Grease must stay in, and splash out, where a flat cover closes the gear case of a robot's wrist head. The milled rim of the case is an oval, 184 x 110 mm outside, made of two half circles 74 mm apart, and its wall is 11 mm wide. Twelve M4 screws stand on the middle line of that wall, 37 to 38 mm from one another. The cover is removed for service. Gears turn close inside the wall, so nothing may hang into the room. The arm is built 300 times a year.

Both faces are flat, so a flat ring of sheet seals them without a groove in either piece. Nitrile rubber stands the grease inside and the water outside.

The ring follows the wall exactly: 184 x 110 mm outside, 162 x 88 mm inside. No edge reaches the gears. Twelve 4.5 mm holes let the screws through and leave 3.25 mm of rubber on each side, so the seal passes every screw on its inner side.

I take sheet 0.5 mm thick. So thin a layer settles little under the screws and has little edge to be squeezed out. It is cut flat in one piece, with no joint that could leak, and is cheap enough to renew whenever the cover comes off.

The model, in FreeCAD:

```python
"""Oval gasket."""

import FreeCAD as App
import Part
from FreeCAD import Vector
from math import cos, radians, sin


def polar(radius, angle, centre=(0, 0)):
    return centre[0] + radius * cos(radians(angle)), centre[1] + radius * sin(radians(angle))


def oblong(u0, u1, v0, v1, radius):
    """A face with round ends, square to Y."""
    def point(u, v):
        return Vector(u, CHEEK_LEFT, v)

    middle = (v0 + v1) / 2
    return Part.Face(Part.Wire([
        Part.LineSegment(point(u0 + radius, v1), point(u1 - radius, v1)).toShape(),
        Part.Arc(point(u1 - radius, v1), point(u1, middle), point(u1 - radius, v0)).toShape(),
        Part.LineSegment(point(u1 - radius, v0), point(u0 + radius, v0)).toShape(),
        Part.Arc(point(u0 + radius, v0), point(u0, middle), point(u0 + radius, v1)).toShape(),
    ]))


CLEAR = {3: 3.4, 4: 4.5, 5: 5.5, 6: 6.6, 8: 9, 10: 11, 12: 13.5, 16: 17.5, 20: 22}
CHEEK_LEFT = 106
OVAL_SPAN, OVAL_WIDTH, OVAL_WALL = 74, 110, 11
OVAL, OVAL_ROOM = (oblong(-r, OVAL_SPAN + r, -r, r, r) for r in (OVAL_WIDTH / 2, OVAL_WIDTH / 2 - OVAL_WALL))
OVAL_SCREWS = [polar((OVAL_WIDTH - OVAL_WALL) / 2, a, (x, 0)) for x, angles in ((OVAL_SPAN, range(-90, 91, 45)), (0, range(90, 271, 45)), (OVAL_SPAN / 2, (-90, 90))) for a in angles]
GASKET = 0.5

gasket = OVAL.extrude(Vector(0, GASKET, 0))
for x, z in OVAL_SCREWS:
    gasket = gasket.cut(Part.makeCylinder(CLEAR[4] / 2, GASKET + 2, Vector(x, CHEEK_LEFT - 1, z), Vector(0, 1, 0)))
gasket = gasket.cut(OVAL_ROOM.extrude(Vector(0, GASKET, 0)))

result = gasket
Part.show(result)
```
